The lower end of a 32 mm air cylinder needs a removable closure that also holds a fixed cam shaft upright. Take z = 0 at the face that seats in the housing: below it is a recess 47 mm across and 3.5 deep, open to the fixture plate, and above it the bore. Six M3 button-head screws (head 5.7 x 1.65 mm) sit on a 39 mm circle. The piston lands on the closure's top at z = 9.5. The shaft's foot, 11.94 mm across and 9 long, ends flush with that top; under it is a tang 7 x 4 x 1.5 mm, long along x. A 3 mm m6 pin, 28 long, crosses the foot along x at z = 3.5 and must be removable. O-rings of 1.5 mm cord seal bore and foot at about z = 7. Air pushes with 804 N, 1,206 at proof, and the shaft twists with 5.9 N m. Yearly need: 3,000.

Spigot and shaft seat must share an axis, so both are turned in one chucking from 6061-T6 bar, then drilled, slotted and anodised.

The flange is 3.3 mm thick and stays 0.2 mm inside the recess, so only the housing touches the fixture plate. Counterbores 1.8 mm deep sink the screw heads and leave 1.5 mm under them; each screw carries 1,206 / 6 = 201 N at proof.

The seat is 9.2 mm deep for a 9 mm foot. The 0.2 mm left under it means the pin alone sets the shaft's height. A slot 4.15 mm wide in the floor takes the tang and lines up the pin holes. The pin's stepped hole lies below both O-rings, so it cannot leak air; a 2 mm hole behind it lets a punch drive the pin out. The outer O-ring's groove leaves 1.2 mm to the bore's wall, a 20% squeeze.

CAD program (FreeCAD, mm):

```python
"""Bottom cover."""

import math
import FreeCAD as App
import Part
from FreeCAD import Vector

BORE = 32
FINE_EDGE = 0.3
LEAD = 0.5  # lead-in of seats and spigots
DRILL_POINT = 140
RECESS_D, RECESS_DEPTH = 47, 3.5  # takes the cover's flange
CORD_GROOVE_W = 2
CORD_GROOVE_DEPTH = 1.2
FLANGE_D, FLANGE_T = RECESS_D - 0.2, RECESS_DEPTH - 0.2
SPIGOT_D, SPIGOT_H = BORE - 0.08, 9.5
COVER_RING_Z = 6
COVER_SCREWS, COVER_PCD = 6, 39
COVER_HOLE_D, COVER_CBORE_D, COVER_GRIP = 3.4, 6, 1.5
CAM_FOOT_L, CAM_FOOT_GAP = 9, 0.2  # the cam shaft's foot stays off the floor, so the pin alone sets its height
SEAT_D, SEAT_DEPTH = 12, CAM_FOOT_L + CAM_FOOT_GAP  # blind seat of the cam shaft
TANG_W = 4
TANG_H = 1.5
SLOT_L, SLOT_W, SLOT_DEPTH = 10, TANG_W + 0.15, TANG_H + 0.2  # for the tang, in the seat's floor
PIN_D, PIN_L, PIN_Z = 3, 28, 3.5
PIN_HOLE_DEPTH = PIN_L + 0.4
KNOCK_OUT_D = 2  # behind the drill's cone at the end of the pin's hole
OVERRUN = 1  # of the pin hole's cutters, outside the spigot


def ring(inner_d, outer_d, z, width):
    """A groove or a plain ring."""
    outer = Part.makeCylinder(outer_d / 2, width, Vector(0, 0, z))
    return outer.cut(Part.makeCylinder(inner_d / 2, width, Vector(0, 0, z)))


def rims(part, d, *heights):
    """The round edges of diameter d at these heights."""
    circles = [e for e in part.Edges if isinstance(e.Curve, Part.Circle)]
    return [e for e in circles if abs(2 * e.Curve.Radius - d) < 1e-3 and any(abs(e.Curve.Center.z - z) < 1e-3 for z in heights)]


def drill_point(d):
    return d / 2 / math.tan(math.radians(DRILL_POINT / 2))


def drilled_hole(d, depth):
    """A blind hole below z = 0, with the drill's point."""
    point = drill_point(d)
    hole = Part.makeCylinder(d / 2, depth + OVERRUN, Vector(0, 0, -depth))
    return hole.fuse(Part.makeCone(0, d / 2, point, Vector(0, 0, -depth - point)))


def countersink(d):
    """A 90 degree cone, of diameter d at z = 0."""
    return Part.makeCone(0, d / 2 + OVERRUN, d / 2 + OVERRUN, Vector(0, 0, -d / 2))


def radial(angle, r, z):
    """A place at radius r whose Z points away from the cover's axis."""
    turn = App.Rotation(Vector(0, 0, 1), angle)
    return App.Placement(turn.multVec(Vector(r, 0, z)), turn * App.Rotation(Vector(0, 1, 0), 90))


flange = Part.makeCylinder(FLANGE_D / 2, FLANGE_T, Vector(0, 0, -FLANGE_T))
spigot = Part.makeCylinder(SPIGOT_D / 2, SPIGOT_H).rotated(Vector(0, 0, 0), Vector(0, 0, 1), 90)
cover = flange.fuse(spigot).removeSplitter()
cover = cover.makeChamfer(LEAD, rims(cover, FLANGE_D, 0) + rims(cover, SPIGOT_D, SPIGOT_H))
cover = cover.makeChamfer(FINE_EDGE, rims(cover, FLANGE_D, -FLANGE_T))
cover = cover.cut(ring(BORE - 2 * CORD_GROOVE_DEPTH, BORE, COVER_RING_Z, CORD_GROOVE_W))

# Seat of the cam shaft
floor_z = SPIGOT_H - SEAT_DEPTH
cover = cover.cut(Part.makeCylinder(SEAT_D / 2, SEAT_DEPTH, Vector(0, 0, floor_z)))
cover = cover.makeChamfer(LEAD, rims(cover, SEAT_D, SPIGOT_H))

# Slot for its tang
r = SLOT_W / 2
c = SLOT_L / 2 - r
outline = Part.Wire([
    Part.LineSegment(Vector(-c, -r, floor_z), Vector(c, -r, floor_z)).toShape(),
    Part.Arc(Vector(c, -r, floor_z), Vector(c + r, 0, floor_z), Vector(c, r, floor_z)).toShape(),
    Part.LineSegment(Vector(c, r, floor_z), Vector(-c, r, floor_z)).toShape(),
    Part.Arc(Vector(-c, r, floor_z), Vector(-c - r, 0, floor_z), Vector(-c, -r, floor_z)).toShape(),
])
cover = cover.cut(Part.Face(outline).extrude(Vector(0, 0, -SLOT_DEPTH)))
# The seat's own edge at this height is longer than the slot
slot_rim = [e for e in cover.Edges if abs(e.CenterOfMass.z - floor_z) < 1e-3 and e.Length < SLOT_L]
cover = cover.makeChamfer(FINE_EDGE, slot_rim)

# Sunk screws
for i in range(COVER_SCREWS):
    angle = math.radians(i * 360 / COVER_SCREWS)
    place = Vector(COVER_PCD / 2 * math.cos(angle), COVER_PCD / 2 * math.sin(angle), -FLANGE_T)
    cover = cover.cut(Part.makeCylinder(COVER_CBORE_D / 2, FLANGE_T - COVER_GRIP, place))
    cover = cover.cut(Part.makeCylinder(COVER_HOLE_D / 2, FLANGE_T, place))

# The fixing pin's stepped hole lies outside both O-rings; a punch drives the pin out from the far side
pin_place = radial(0, SPIGOT_D / 2, PIN_Z).toMatrix()
knock_out = Part.makeCylinder(KNOCK_OUT_D / 2, FLANGE_D, Vector(0, 0, -FLANGE_D))
for tool in (drilled_hole(PIN_D, PIN_HOLE_DEPTH), countersink(PIN_D + 2 * FINE_EDGE), knock_out):
    cover = cover.cut(tool.transformed(pin_place))

result = cover.removeSplitter()
Part.show(result)
```
